This is the moving half of the hinge on a drone's folding arm. Datum: x = 0 at the fork's nose face, x outward, arm axis at y = z = 0.

The fork's nose is 46 mm wide and 60 mm high. Its jaws, 38.4 mm apart in height, hold vertical 10 mm pins at (0, -40), the pivot, and (0, 40), the lock. They are 22 mm deep at the pivot and 12 mm at the lock. Use flanged bushes, 12 mm outside with 1 mm flanges.

An M8 swing bolt, hinged on the fork at (-20, 62), pulls the halves together with 4 kN. Its thread runs from x = 23 to 45, and the nut's hub is 18 mm across.

The arm tube is 49.95 mm outside. Leads filling a 27 mm circle pass through. Folded by 120° clockwise from above, the arm is held by the lock pin, moved to (-10, -57.3).

Peak load: 590 N upward, 698 mm out. 240 a year, outdoors.

The joint must carry 590 x 0.698 = 412 N m and still let the leads through. I mill it from 6061-T6, since the bores and the nose face have to be true to each other.

The lugs are 36 mm high, so with two 1 mm bush flanges they have 0.4 mm of play in the jaws. Their 11 mm radius clears both jaw depths. At a 12 mm bore, 10 mm of lug is left; with the moment shared by two lugs, that section sees 206 N m / 2,160 mm³ = 95 MPa.

The full-height nose meets the fork's. Beside the lock lug, an ear has a 9.4 mm slot, open outward, so the bolt swings in. A recess 19 mm across and 1.5 mm deep stops the nut sliding out.

The tube is bonded 58 mm deep and cross-bolted through a 5.5 mm hole. The lead bore is 34 mm, with its mouth rounded to 3 mm. A 10.2 mm hole, 20 mm from the pivot, takes the lock pin when folded.

The part in CadQuery (millimetres):

```python
"""Knuckle."""

import cadquery as cq

CLEAR = {3: 3.4, 4: 4.5, 5: 5.5, 6: 6.6, 8: 8.4}
SIDES = (1, -1)
TUBE_D = 50
PIN_Y = 40
LUG_R = 11
LUG_ROOT = 5.5
HINGE_H, HINGE_BLOCK, NOSE_HALF, CABLE_BORE, BORE_ROUND = 60, 28, 23, 34, 3
SLEEVE_D, SLEEVE_FLATS, SLEEVE_END, TUBE_SEAT, SLEEVE_BOLT = 60, 58, 82, 24, 58
KNUCKLE_LUG = 36
BUSH_D = 12
NOTCH_CORNER = 5
STOW_ARM, STOW_HOLE, STOP_START = 20, 10.2, 10  # the lock pin's second hole, this far from the pivot, holds the arm folded
DRAW_Y, DRAW_FACE, DRAW_SLOT, DRAW_SEAT = 62, 12, 9.4, 1.5  # a swing bolt and star nut draw the noses together with about 4 kN
DRAW_EYE = 18
LEAD_IN = 0.5


def hinge_block():
    """The swing bolt's ear is on the lock pin's side."""
    flank, root = PIN_Y + LUG_R, PIN_Y - LUG_R
    ear_end = 2 * DRAW_Y - flank
    roots = [(0, root), (0, -root), (DRAW_FACE, flank)]
    return (
        cq.Workplane("XY", origin=(0, 0, -HINGE_H / 2))
        .moveTo(0, -flank)
        .lineTo(HINGE_BLOCK, -flank)
        .lineTo(HINGE_BLOCK, ear_end)
        .lineTo(DRAW_FACE, ear_end)
        .lineTo(DRAW_FACE, flank)
        .lineTo(0, flank)
        .threePointArc((-LUG_R, PIN_Y), (0, root))
        .lineTo(0, -root)
        .threePointArc((-LUG_R, -PIN_Y), (0, -flank))
        .close()
        .extrude(HINGE_H)
        .edges("|Z").edges(">X").fillet(6)
        .edges("|Z")
        .filter(lambda e: any(abs(e.Center().x - x) < 0.01 and abs(e.Center().y - y) < 0.01 for x, y in roots))
        .fillet(LUG_ROOT)
    )


def sleeve():
    length = SLEEVE_END - HINGE_BLOCK
    plane = cq.Workplane("YZ", origin=(HINGE_BLOCK, 0, 0))
    return plane.circle(SLEEVE_D / 2).extrude(length).intersect(plane.rect(SLEEVE_D + 2, SLEEVE_FLATS).extrude(length))


def knuckle_notch(side, up):
    """Its wall ends in a land, on which the fork's ear lies flat when the arm is folded."""
    land, far = PIN_Y - LUG_R, DRAW_Y + 2 * LUG_R
    corners = [(-HINGE_BLOCK, NOSE_HALF), (STOP_START - land + NOSE_HALF, NOSE_HALF), (STOP_START, land), (HINGE_BLOCK + 12, land), (HINGE_BLOCK + 12, far),
               (-HINGE_BLOCK, far)]
    return (
        cq.Workplane("XY", origin=(0, 0, up * KNUCKLE_LUG / 2))
        .polyline([(x, side * y) for x, y in corners])
        .close()
        .extrude(up * HINGE_H)
        .edges("|Z")
        .fillet(NOTCH_CORNER)
    )


def draw_slot():
    """Open at the ear's end."""
    return (
        cq.Workplane("YZ", origin=(HINGE_BLOCK, 0, 0))
        .center(DRAW_Y + DRAW_EYE, 0)
        .slot2D(2 * DRAW_EYE + DRAW_SLOT, DRAW_SLOT)
        .extrude(DRAW_FACE - HINGE_BLOCK)
    )


def hinge_half():
    return (
        hinge_block()
        .union(sleeve())
        .cut(cq.Workplane("YZ", origin=(SLEEVE_END, 0, 0)).circle(TUBE_D / 2).extrude(TUBE_SEAT - SLEEVE_END))
        .faces(">X").edges("%CIRCLE").edges(cq.selectors.RadiusNthSelector(0)).chamfer(LEAD_IN)
        .cut(cq.Workplane("YZ").circle(CABLE_BORE / 2).extrude(TUBE_SEAT))
        .edges("%CIRCLE")
        .filter(lambda e: abs(e.radius() - CABLE_BORE / 2) < 0.01 and abs(e.Center().x) < 0.01)
        .fillet(BORE_ROUND)
        .cut(cq.Workplane("XY", origin=(SLEEVE_BOLT, 0, -HINGE_H / 2)).circle(CLEAR[5] / 2).extrude(HINGE_H))
        .cut(draw_slot())
    )


KNUCKLE_PINS = [(BUSH_D, [(0, PIN_Y), (0, -PIN_Y)]), (STOW_HOLE, [(STOW_ARM, -PIN_Y)])]

part = hinge_half()
for side in SIDES:
    for up in SIDES:
        part = part.cut(knuckle_notch(side, up))
for d, spots in KNUCKLE_PINS:
    part = part.cut(cq.Workplane("XY", origin=(0, 0, -KNUCKLE_LUG / 2)).pushPoints(spots).circle(d / 2).extrude(KNUCKLE_LUG))
part = (
    part.edges("%CIRCLE")
    .filter(lambda e: e.IsClosed() and abs(abs(e.Center().z) - KNUCKLE_LUG / 2) < 0.01)
    .chamfer(LEAD_IN)
)
# the nut cannot slip out of this seat
part = part.cut(cq.Workplane("YZ", origin=(HINGE_BLOCK, DRAW_Y, 0)).circle((DRAW_EYE + 1) / 2).extrude(-DRAW_SEAT))

result = part
```
